The touch-sensing hand of a toy robot is built round this piece. With the forearm's end face as x = 0, two 4.8 mm holes there lie at y = ±4; a kit beam lies above and one below, their faces at y = ±8 and their 4.8 mm holes at x = 12 and 20. A plunger on the axis, 7.4 mm across, moves 2 mm and is stopped outward by an 8.8 × 7.6 × 1.2 mm flange that mustn't turn. It presses a switch on a 12.8 × 10 × 1 mm board that stands at x = 6. Two ABS covers close the sides from z = ±5.2, and a 2.8 mm lead enters at the back, in the seam. The hand is pushed with up to 2 N. 20,000 a year.

Everything meets this piece from a different side, so it is a rectangular ring, open to both covers: 23.9 × 15.9 mm, 10.4 mm wide, with a 1.3 mm wall. ABS suits it because the covers are cemented on.

Six hollow pegs, 7 mm long, grow from the ring. Two enter the forearm and two hold each beam, so the sensor needs no loose pins. Ribs on the pegs grip the 4.8 mm holes.

The front wall has a 7.7 mm hole for the plunger, and its flange rests behind that wall. Guides inside, 9.2 mm apart, keep the 8.8 mm flange from turning. Pairs of ribs 1.2 mm apart hold the board upright. A notch in the edge lets frame and cover pinch the lead by 0.3 mm.

The mould opens toward the covers. Three slides core the pegs and a fourth the plunger's hole.

The part in FreeCAD (millimetres):

```python
"""Touch frame."""

import math
import FreeCAD as App
import Part
from FreeCAD import Vector

PITCH = 8
HOLE = 4.8
PEG_D, PEG_BORE, PEG_RIB = 4.7, 2.6, 0.4
PEG_LAND = 2.9
FINE_DRAFT = 0.6
PRESS = 0.09
X, Y, Z = Vector(1, 0, 0), Vector(0, 1, 0), Vector(0, 0, 1)


def turned(profile):
    """A solid of revolution about z from (radius, z) corners."""
    points = [Vector(r, 0, z) for r, z in profile]
    return Part.Face(Part.makePolygon(points + points[:1])).revolve(Vector(0, 0, 0), Z, 360)


def rectangle(x, y, z, corner=0.0):
    """A closed wire at height z that spans the ranges x and y, with round corners if corner is given."""
    (x0, x1), (y0, y1) = sorted(x), sorted(y)
    if not corner:
        return Part.makePolygon([Vector(x0, y0, z), Vector(x1, y0, z), Vector(x1, y1, z), Vector(x0, y1, z), Vector(x0, y0, z)])
    a0, a1, b0, b1 = x0 + corner, x1 - corner, y0 + corner, y1 - corner
    return Part.Wire([
        Part.makeLine(Vector(a0, y0, z), Vector(a1, y0, z)),
        Part.makeCircle(corner, Vector(a1, b0, z), Z, 270, 360),
        Part.makeLine(Vector(x1, b0, z), Vector(x1, b1, z)),
        Part.makeCircle(corner, Vector(a1, b1, z), Z, 0, 90),
        Part.makeLine(Vector(a1, y1, z), Vector(a0, y1, z)),
        Part.makeCircle(corner, Vector(a0, b1, z), Z, 90, 180),
        Part.makeLine(Vector(x0, b1, z), Vector(x0, b0, z)),
        Part.makeCircle(corner, Vector(a0, b0, z), Z, 180, 270),
    ])


def slab(x, y, root, tip, corner=0.0, draft=FINE_DRAFT):
    """A rib, pad or pocket along z that spans the ranges x and y at its root and narrows toward its tip."""
    base = rectangle(x, y, root, corner)
    if not draft:
        return Part.Face(base).extrude(Z * (tip - root))
    inset = abs(tip - root) * math.tan(math.radians(draft))
    (x0, x1), (y0, y1) = sorted(x), sorted(y)
    end = rectangle((x0 + inset, x1 - inset), (y0 + inset, y1 - inset), tip, corner and corner - inset)
    return Part.makeLoft([base, end], True, True)


def peg(length):
    """A hollow peg along +z. It has draft and a lead-in, and grips with the ribs at its root."""
    r, rib, draft = PEG_D / 2, (HOLE + PRESS) / 2, length * math.tan(math.radians(FINE_DRAFT))
    tip, mouth = r - draft, PEG_BORE / 2 + draft
    blade = Part.makeBox(1, PEG_RIB, length, Vector(r - 0.5, -PEG_RIB / 2, 0))
    ribs = blade.multiFuse([blade.rotated(Vector(0, 0, 0), Z, angle) for angle in (90, 180, 270)])
    ribs = ribs.common(turned([(0, 0), (rib, 0), (rib, PEG_LAND - 0.2), (r - 0.1, PEG_LAND + 0.4), (0, PEG_LAND + 0.4)]))
    body = turned([(PEG_BORE / 2, 0), (r, 0), (tip, length - 0.4), (tip - 0.25, length), (mouth, length)])
    return body.fuse(ribs).removeSplitter()


LONG_PEG = 7
THIN_BOARD = 1.0
LEAD_D = 2.8
PINCH = 0.3
TOUCH_L = 23.9
TOUCH_H = 15.9
TOUCH_BAND = 10.4
TOUCH_WALL = 1.3
TOUCH_SIDE_PEGS = (12, 20)
TOUCH_BOARD_X = 6
PLUNGER_D = 7.4
TOUCH_LEAD = (3.4, 5.55)  # y and z at which the lead comes in at the back
TOUCH_FRONT = 12 + TOUCH_L / 2 - TOUCH_WALL


def touch_outline(inset, root, tip, draft=FINE_DRAFT):
    half_l, half_h = TOUCH_L / 2 - inset, TOUCH_H / 2 - inset
    return slab((12 - half_l, 12 + half_l), (-half_h, half_h), root, tip, 3.2 - inset, draft)


def lead_notch(y, root, tip):
    return slab((-1, 3), (y - LEAD_D / 2 - 0.2, y + LEAD_D / 2 + 0.2), root, tip, draft=2)


def touch_pegs():
    """Root and direction of each of the touch frame's pegs."""
    back = [(Vector(12 - TOUCH_L / 2, y, 0), Vector(-1, 0, 0)) for y in (-PITCH / 2, PITCH / 2)]
    return back + [(Vector(x, way * TOUCH_H / 2, 0), Y * way) for x in TOUCH_SIDE_PEGS for way in (1, -1)]


def make_touch_frame():
    """The orange band: x runs to the plunger. Pegs hold it to the forearm and carry a beam above and below."""
    half = TOUCH_BAND / 2
    frame = touch_outline(0, 0, half).fuse(touch_outline(0, 0, -half)).removeSplitter()
    for way in (1, -1):
        frame = frame.cut(touch_outline(TOUCH_WALL, way * half, way * (half - 1.6), 0))
    for way in (1, -1):
        frame = frame.cut(touch_outline(TOUCH_WALL, way * (half - 1.6), 0))
    frame = frame.removeSplitter()

    added = []
    for x in (TOUCH_BOARD_X - 1.1, TOUCH_BOARD_X + THIN_BOARD + 0.1):
        added += [slab((x, x + 1), (y * 5.6, y * 7), 0, way * 2.6) for y in (1, -1) for way in (1, -1)]
    added += [slab((17.5, TOUCH_FRONT + 0.3), (y * 4.6, y * 7), 0, way * 2) for y in (1, -1) for way in (1, -1)]  # guides for the plunger's flange
    long_peg = peg(LONG_PEG + 0.3)
    for root, way in touch_pegs():
        added.append(long_peg.transformed(App.Placement(root - way * 0.3, App.Rotation(Z, way)).toMatrix()))
    frame = frame.multiFuse(added).removeSplitter()

    frame = frame.cut(Part.makeCylinder((PLUNGER_D + 0.3) / 2, 3, Vector(TOUCH_FRONT - 0.5, 0, 0), X))
    frame = frame.cut(lead_notch(TOUCH_LEAD[0], half, TOUCH_LEAD[1] - (LEAD_D - PINCH) / 2))
    return frame.removeSplitter()


result = make_touch_frame()
Part.show(result)
```
